In a gel electrophoresis cell, a sandwich of two 4 mm glass plates, 1.05 mm apart, stands upright against the outer face of an acrylic panel. Design the support under each end of the sandwich, 4,000 a year. Measured outward from the panel's face, the glass fills 0 to 9.05 mm and the tray's wall begins at 33 mm; the glass's bottom edge must stand 10 mm above the tray's floor. The panel is cut from cast sheet and may come out 1 mm thicker. Each support carries about 3.5 N in buffer of pH 8 to 9, and must stop the foot of the glass from sliding outward before it is clamped. Only the outer 12 mm at each end of the glass is free of gel, which must stay open to the buffer below.

The support has to hold up both plates, stop their feet and leave the gel open. One narrow profile does all three, so I laser cut it from 6 mm cast acrylic and cement it to the tray. Six millimetres is half the width of the gel-free strip.

It is 31.5 mm long and butts on the tray's wall, which places it across the tray. That leaves 1.5 mm to the panel, enough for a panel 1 mm too thick. The seat is 10 mm high. It carries the whole outer plate and 2.5 mm of the inner one.

Beyond the seat a lip rises 6 mm. Its face slopes back by 3 mm, so glass that comes down too far out is led inward. The slope's foot lies 2.95 mm outside the glass, which leaves room to lower the sandwich but not to let its foot slide away.

CAD program (build123d, mm):

```python
"""Plate rest. Butts on the tray's wall and carries the glass; its lip catches the bottom edge until it is clamped.
x runs outward from the rest's inner end, 1.5 mm outside the panel's face; y runs up from the tray's floor, z along the glass."""

from build123d import *

SHEET, THICK = 5, 6  # cast acrylic
TRAY_W = 140
REST_H, REST_LIP, REST_SEAT, REST_GAP = 10, 6, 10.5, 1.5  # the gap takes panels up to 7 thick
CORE_W = 52
FACE_Y = CORE_W / 2 + THICK

length = TRAY_W / 2 - SHEET - FACE_Y - REST_GAP
with BuildPart() as rest:
    with BuildSketch():
        Polygon((0, 0), (length, 0), (length, REST_H + REST_LIP), (REST_SEAT + 3, REST_H + REST_LIP), (REST_SEAT, REST_H), (0, REST_H), align=None)
    extrude(amount=THICK)

result = rest.part
```
